This part stands a robot arm on a steel plate and holds the first joint's spigot, whose shoulder lies 89 mm above the plate. The spigot is 116 mm across and 14 mm long, with fifteen M4 radial threads in 22.5° steps, 5.85 mm below the shoulder, and a 4 mm pin standing out 2.5 mm at 0°, 4 mm below it. A rubber ring, 10.5 mm wide on a 147 mm seat, covers the screws flush with a 152 mm skin. The plate has four M8 threads on a 170 mm circle at 45° and two 8 mm dowels on that circle at 0° and 180°, 8 mm proud; bench screws leave a 230 mm circle free. An M20 × 1.5 socket enters at 90°, 32 mm up, and an earth screw and a tie point for its cable are needed inside. The arm tips it with up to 433 N m. Output is 500 a year, for workshops.

The foot flares from the 152 mm joint to 191 mm at the plate, round the 170 mm bolt circle. I sand cast it in A356 on a core: the shape is hollow and curved, and 500 a year suits a pattern. Only the ends, holes and socket face are machined.

Four pockets let the M8 screws in from above and leave at least 6 mm of wall behind them. Even if one screw took the whole moment across the circle, it would see 433,000/170 = 2.5 kN, well within an M8.

The mouth is bored to 116 H8. Its countersinks lie 6 mm down, 0.15 mm further than the threads, so the screws pull the faces together. One dowel enters a hole and the other a slot, which avoids a fight over their spacing. A 10 mm bar cast across the hollow takes the cable tie.

CAD program (CadQuery, mm):

```python
"""Foot."""

import math
import cadquery as cq

SHOULDER_HEIGHT = 176.5
JOINT_GAP = 0.5
KEY_FIT = 0.02
EDGE = 0.5  # lead-in chamfer
PITCHES = {4: 0.7}
TAP_DRILLS = {4: 3.3, 20: 18.5}
CLEARANCE = {8: 9}
COUNTERBORES = {8: 14}
SMALL_FLAT_HEADS = {4: (7.5, 0.45, 8)}  # DIN 965: head, height of its rim; the well for it
RING_T = 2.5
STATIONS = 16  # places round a spigot, the first for its pin
RADIAL_PLAY = 0.6
KEY_D = 4
KEY_PROUD = 2.5
KEYWAY_L = 6.5

# the large joint
JOINT_D, HUB, RING_W = 152, 87, 10.5
SPIGOT_D, LAND, LIP = 116, 12, 3
RADIAL_SCREW, RADIAL_Z = 4, 6

FOOT_H = SHOULDER_HEIGHT - HUB - JOINT_GAP
FOOT_D, FOOT_RIM, FOOT_CIRCLE, POCKET_R, SPOT_DEPTH = 191, 15, 170, 8.5, 3
FOOT_FLARE = [(190, FOOT_RIM), (178, 26), (166, 39), (157, 55), (JOINT_D, FOOT_H - RING_W)]  # diameter, height
FOOT_BORE, SOCKET_Z, SOCKET_FACE, SOCKET_BOSS = 142, 32, 94, 34
EARTH_CIRCLE, EARTH_ANGLE, EARTH_POCKET = 154, 68, (20, 8)
FOOT_PIN_D = 8
FOOT_PIN_PROUD = 8
FOOT_SLOT = 2
TIE_BAR, TIE_BAR_Y, TIE_BAR_Z = 10, -8, 20  # cast across the foot, holds the bus


def half_section(points):
    """Turns an outline of corners (diameter, z) round the z axis."""
    outline = [(d / 2, z) for d, z in points]
    return cq.Workplane("XZ").polyline(outline).close().revolve(360, (0, 0), (0, 1))


def rounded(width, height, r, place):
    return cq.Sketch().rect(width, height).vertices().fillet(r).reset().moved(cq.Location(place))


def foot_room():
    """What the core leaves hollow"""
    land = FOOT_H - LAND
    room = half_section([(0, 0), (FOOT_BORE, 0), (FOOT_BORE - 5, land - 10), (SPIGOT_D, land), (SPIGOT_D, FOOT_H), (0, FOOT_H)])
    bar = cq.Workplane("YZ", origin=(0, TIE_BAR_Y, TIE_BAR_Z)).circle(TIE_BAR / 2).extrude(FOOT_D / 2, both=True)
    return room.cut(bar)


def foot_skin():
    flare = [(d / 2, z) for d, z in FOOT_FLARE]
    foot = (
        cq.Workplane("XZ")
        .moveTo(*flare[0])
        .spline(flare[1:], includeCurrent=True)
        .lineTo(JOINT_D / 2 - 0.3, FOOT_H)
        .lineTo(0, FOOT_H)
        .lineTo(0, 0)
        .lineTo(FOOT_D / 2, 0)
        .close()
        .revolve(360, (0, 0), (0, 1))
    )

    # boss for the socket
    boss_y = SOCKET_FACE - 13.5
    boss = rounded(SOCKET_BOSS + 2, 32, 4, (0, boss_y, FOOT_RIM - 1))
    boss_foot = rounded(SOCKET_BOSS + 3, 33, 4.5, (0, boss_y, 0))
    slope = (SOCKET_Z + SOCKET_BOSS / 2 - FOOT_RIM + 1) / math.cos(math.radians(1.5))  # length along the drafted wall
    foot = foot.union(cq.Workplane().placeSketch(boss).extrude(slope, taper=1.5))
    foot = foot.union(cq.Workplane().placeSketch(boss, boss_foot).loft())

    # bolt pockets
    sections = [
        rounded(30 + 2 * r, 2 * r + 12, r, (FOOT_CIRCLE / 2 + 15, 0, z))
        for z, r in ((FOOT_RIM + 0.5, POCKET_R), (FOOT_H + 5, POCKET_R + 2))
    ]
    pocket = cq.Workplane().placeSketch(*sections).loft()
    for angle in range(45, 360, 90):
        foot = foot.cut(pocket.rotate((0, 0, 0), (0, 0, 1), angle))
    return foot


def mouth_hole():
    """Well under the ring of the mouth, on the x side. The cones clamp the mouth on the spigot and draw its face against the shoulder"""
    head, rim, well = SMALL_FLAT_HEADS[RADIAL_SCREW]
    seat = JOINT_D / 2 - RING_T
    floor = SPIGOT_D / 2 + LIP - rim + (well - head) / 2
    r = (RADIAL_SCREW + RADIAL_PLAY) / 2
    end = floor - LIP - 0.5
    return (
        cq.Workplane("XZ", origin=(0, 0, FOOT_H - RADIAL_Z))
        .polyline([(end, 0), (end, r), (floor - well / 2 + r, r), (floor, well / 2), (seat, well / 2), (seat, 0)])
        .close()
        .revolve(360, (0, 0), (1, 0))
    )


def make_foot():
    foot = foot_skin().cut(foot_room())

    # the ring's seat and the bore's lead-in
    seat_d, seat_z = JOINT_D - 2 * RING_T, FOOT_H - RING_W
    foot = foot.cut(half_section([(seat_d, seat_z), (JOINT_D + 6, seat_z), (JOINT_D + 6, FOOT_H + 1), (seat_d, FOOT_H + 1)]))
    foot = foot.cut(half_section([(SPIGOT_D - 2, FOOT_H + 1), (SPIGOT_D + 2 * EDGE + 2, FOOT_H + 1), (SPIGOT_D - 2, FOOT_H - EDGE - 1)]))

    # flat face for the socket
    foot = foot.cut(cq.Workplane(origin=(0, SOCKET_FACE, 0)).box(FOOT_D, 10, FOOT_H, centered=(True, False, False)))

    # slot for a clocking pin
    keyway = (
        cq.Workplane(origin=(SPIGOT_D / 2, 0, FOOT_H))
        .slot2D(2 * KEY_PROUD + KEY_D + KEY_FIT, KEY_D + KEY_FIT)
        .extrude(-KEYWAY_L)
    )
    foot = foot.cut(keyway)

    screw = mouth_hole()
    for k in range(1, STATIONS):
        foot = foot.cut(screw.rotate((0, 0, 0), (0, 0, 1), 360 * k / STATIONS))

    # bolts, from the floors of their pockets
    foot = (
        foot.copyWorkplane(cq.Workplane(origin=(0, 0, FOOT_RIM + 0.5)))
        .polarArray(FOOT_CIRCLE / 2, 45, 360, 4)
        .cboreHole(CLEARANCE[8], COUNTERBORES[8], SPOT_DEPTH + 0.5)
    )

    # socket
    foot = (
        foot.copyWorkplane(cq.Workplane("ZX", origin=(0, SOCKET_FACE, SOCKET_Z)))
        .pushPoints([(0, 0)])
        .cboreHole(TAP_DRILLS[20], 20, 14, 30)
    )

    # earth stud
    pocket_d, pocket_l = EARTH_POCKET
    angle = math.radians(EARTH_ANGLE)
    x, y = EARTH_CIRCLE / 2 * math.cos(angle), EARTH_CIRCLE / 2 * math.sin(angle)
    foot = foot.cut(cq.Workplane(origin=(x, y, 0)).circle(pocket_d / 2).extrude(pocket_l))
    stud = cq.Workplane(origin=(x, y, pocket_l))
    foot = foot.cut(stud.circle(TAP_DRILLS[4] / 2).extrude(9 + 3 * PITCHES[4]))
    foot = foot.cut(cq.Workplane(origin=(x, y, pocket_l)).circle(4 / 2).extrude(9))

    # pin hole and slot in the underside
    pin_d, pin_l = FOOT_PIN_D + KEY_FIT, FOOT_PIN_PROUD + 1
    foot = foot.cut(cq.Workplane(origin=(-FOOT_CIRCLE / 2, 0, 0)).circle(pin_d / 2).extrude(pin_l))
    foot = foot.cut(cq.Workplane(origin=(FOOT_CIRCLE / 2, 0, 0)).slot2D(FOOT_SLOT + pin_d, pin_d).extrude(pin_l))
    return foot


result = make_foot()
```
